An electron gun's two cathode blocks stand at −4 kV on an earthed base plate, in ultra-high vacuum with metal vapour nearby. This part carries and insulates them. Ten a year are needed, two per system.

Positions count from the middle of a window in the base plate, 16 mm in x and 34 mm in y; x points to the anode.

- Base plate: M3 threads at x 0, y ±20.5, for screws with 5.5 mm heads.
- Cathode blocks: undersides 7 mm above the plate. Each is 10 mm wide, centred on x 0, and reaches from 0.5 to 14 mm either side of y 0. The two must stay in line.
- Molybdenum M3 screws hold the blocks from below, at x −1, y ±4.5.
- Bare 3 mm leads rise at x −2.4, y ±10.5.
- Earthed parts: hearth at x −8.5, anode at x 8, pole plates at y ±25.
- The filament between the blocks gives off 150 W.

The part must hold 4 kV beside a white-hot filament, so it is alumina, sawn and diamond-ground from a fired block. It is 48 mm long, 13 mm wide and 7 mm thick. It bridges the base's window and rests on 7 mm of plate at each end, so the live screw heads underneath hang free in the opening.

Vapour could coat the surface and short it. A groove 2 mm wide and 2.5 mm deep therefore crosses the top between each block and the earthed screw. Vapour that slants by more than 39° misses its floor. The groove also stretches the surface path on top from 3.75 to 3.75 + 2 × 2.5 = 8.75 mm.

Two low ribs, 10.1 mm apart, keep both blocks in line with 0.05 mm of play on each side.

All holes are plain, since threads in ceramic chip: 3.4 mm for screws, 4 mm for the leads. Alumina grows slightly more than molybdenum, so heat tightens the screws.

The model, in build123d:

```python
"""Emitter insulator. Here x counts from the hearth's middle, so the window's middle lies at x 38.5; z 0 is the base plate's top. It bridges the base's window, behind the anode. Two ribs hold the cathode blocks in line; a groove with shaded walls lies between each block and earth."""

from build123d import *

CLEAR = {2: 2.4, 2.5: 2.9, 3: 3.4, 4: 4.4, 5: 5.5, 6: 6.7, 8: 8.4, 10: 11, 12: 14, 20: 22}
LEAD_D = 3
LEAD_HOLE = 3.2
CATHODE_XS = (33.5, 43.5)
CATHODE_SCREW_AT = (37.5, 4.5)
CLAMP_Y = 10.5
CLAMP_SCREW_L = 6
LEAD_X = CATHODE_XS[1] - CLAMP_SCREW_L - LEAD_D + LEAD_HOLE / 2
INSULATOR_L, INSULATOR_H, INSULATOR_RIB, INSULATOR_PLAY, SHADE_W, SHADE_DEPTH, SHADE_Y = 48, 7, 1.5, 0.05, 2, 2.5, 16  # the insulator and its shadow grooves
EMITTER_X = sum(CATHODE_XS) / 2
INSULATOR_SCREWS, CATHODE_SCREWS, LEAD_HOLES = ([(x, -y), (x, y)] for x, y in ((EMITTER_X, 20.5), CATHODE_SCREW_AT, (LEAD_X, CLAMP_Y)))
BASE, CUT = (Align.CENTER, Align.CENTER, Align.MIN), Mode.SUBTRACT


def disc(d, z0, z1, *at, mode=Mode.ADD):
    with Locations(*[(x, y, z0) for x, y in at or [(0, 0)]]):
        Cylinder(d / 2, z1 - z0, align=BASE, mode=mode)


def bore(d, z0, z1, *at):
    disc(d, z0, z1, *at, mode=CUT)


def block(x0, x1, y0, y1, z0, z1, mode=Mode.ADD):
    with Locations((x0, y0, z0)):
        Box(x1 - x0, y1 - y0, z1 - z0, align=Align.MIN, mode=mode)


(back, front), half = CATHODE_XS, INSULATOR_L / 2
xs, top = (back - INSULATOR_RIB, front + INSULATOR_RIB), INSULATOR_H + INSULATOR_RIB
with BuildPart() as insulator:
    block(*xs, -half, half, 0, INSULATOR_H)
    block(*xs, -SHADE_Y, SHADE_Y, INSULATOR_H, top)
    block(back - INSULATOR_PLAY, front + INSULATOR_PLAY, -half, half, INSULATOR_H, top, CUT)
    for y in (-SHADE_Y, SHADE_Y):
        block(*xs, y - SHADE_W / 2, y + SHADE_W / 2, INSULATOR_H - SHADE_DEPTH, top, CUT)
    bore(CLEAR[3], 0, INSULATOR_H, *INSULATOR_SCREWS, *CATHODE_SCREWS)
    bore(LEAD_HOLE + 0.8, 0, INSULATOR_H, *LEAD_HOLES)

result = insulator.part
```
